Two wheel arms of a small indoor robot must swing as one. Your part joins them and is their pivot.

From the robot's centre line, to each side: a ball-bearing block with a 17 mm bore has its middle at 107 mm, and its inner ring ends at 120 mm. The arm begins there and ends at 152 mm. Each arm has a slot 17.1 mm wide and 13.7 mm deep, open below, which a screwed cap closes and squeezes. The arms must not turn on the shaft or creep inwards.

Design it for one wheel bearing the load of both. That puts 30 N m of torque between the arms and, at an arm's inner face, 26 N m of bending in the vertical plane. The wheels are 150 mm behind the pivot and should stay level with each other within 3 mm. We build 300 robots a year.

One solid bar from arm to arm keeps both bearings in line and carries the torque without a joint. It is 304 mm long, ending flush with the arms, and keeps its full 17 mm between them.

At each end two flats, 14 mm apart and 32 mm long, lie in the arm's slot and stand 0.3 mm out of it. The cap therefore presses on a flat, and the arm can't turn. Where the flats stop, the round bar is too high for the slot, and that step keeps the arm from creeping inwards. Both pairs are milled parallel, or the wheels would stand at different heights.

The flats are the weakest section: 26,000/423 = 62 MPa in bending and about 46 MPa in torsion, together some 100 MPa. C45 carries this with a wide margin. Over the 240 mm between the arms the bar twists 0.6°, or 1.6 mm at the wheels. Bright bar needs no turning on its diameter; it is blackened against rust.

The part in CadQuery (millimetres):

```python
"""Cross shaft. Ties the two wheel arms (carriers) together, so that the wheels rise and sink as one.

Drawn along z from one end: the robot's centre line is at z = 152. The flats face along y, which is up and down on the robot.
"""

import cadquery as cq

EDGE = 0.5  # chamfer of turned ends and lead-ins
AXLE_D = 17
AXLE_FLATS = 14
CARRIER_Y = 136
CARRIER_W = 32
SHAFT_L = 2 * CARRIER_Y + CARRIER_W

shaft = cq.Workplane("XY").circle(AXLE_D / 2).extrude(SHAFT_L).edges("%CIRCLE").chamfer(EDGE)
flats = (
    cq.Workplane("XY")
    .pushPoints([(0, side * (AXLE_FLATS + AXLE_D) / 2, z) for side in (-1, 1) for z in (0, SHAFT_L - CARRIER_W)])
    .box(AXLE_D, AXLE_D, CARRIER_W, centered=(True, True, False))
)

result = shaft.cut(flats)
```
